- Carries two thin rods along a printer's beam, on which limit switches are set by hand.
- Datum: the beam's front face, and the level midway between the rods.
- Rods: 6 mm, one above the other, 32 apart, axes 12 in front of the face, 950 long.
- Three supports, 455 apart, hold each pair; the rods must neither turn nor creep.
- The beam offers one M5 thread per support, 2 above the datum level.
- Steel flags on the moving carriage pass 26 in front of the face.
- Load: the switches' few grams, and a hand that shifts them.
- Indoor; 300 a year.

A plain block does this: 16 wide, 20 deep and 54 high, milled from 6061 and black anodised. Its back lies on the beam, and two 6.1 mm through-bores put the rods 12 mm out and 32 apart. Small lead-ins help a 950 mm rod through three blocks in a row.

An M4 grub screw from the top and one from below press on the rods, so each is locked without splitting the block. There are 11 mm of metal from each end to the rod's axis, enough for the 8 mm screw to sit flush.

One M5 screw passes between the rods into the beam. Its head is sunk 5.5 mm. The front thus stays flat, 6 mm behind the passing flags; a head on the surface would leave only 1.

With its two rod bores alone, the block could neither be screwed to the beam nor lock a rod, so the program below cuts three more holes. One is a 5.5 mm through-hole from the front, in the middle of the width and 2 above mid-height, with a 9.5 mm counterbore 5.5 deep. The others are M4 threads from the top and from below, in the middle of the width and 12 from the back, each running into its rod bore.

The part in CadQuery (millimetres):

```python
"""Rod support. The origin lies midway between the rods' axes, 12 in front of the beam's face; the beam is on the +Y side."""

import cadquery as cq

ROD_D = 6
ROD_GAP = 32
ROD_OUT = 12

clamp = (
    cq.Workplane("XY", origin=(0, -8, 0))
    .box(16, ROD_OUT + 8, ROD_GAP + 22, centered=(True, False, True))
)

# rod bores, with a lead-in on one side
clamp = (
    clamp.faces("<X").workplane(origin=(0, 0, 0))
    .rarray(1, ROD_GAP, 1, 2)
    .hole(ROD_D + 0.1)
    .faces("<X").edges("%CIRCLE").chamfer(0.3)
)

# on the beam's thread: M5 clearance, sinks its head
clamp = clamp.faces("<Y").workplane(origin=(0, 0, 2)).cboreHole(5.5, 9.5, 5.5)

# M4 threads, drawn at full diameter, into the rod bores
for side in (">Z", "<Z"):
    clamp = clamp.faces(side).workplane(origin=(0, 0, 0)).hole(4, 9.4)

result = clamp
```
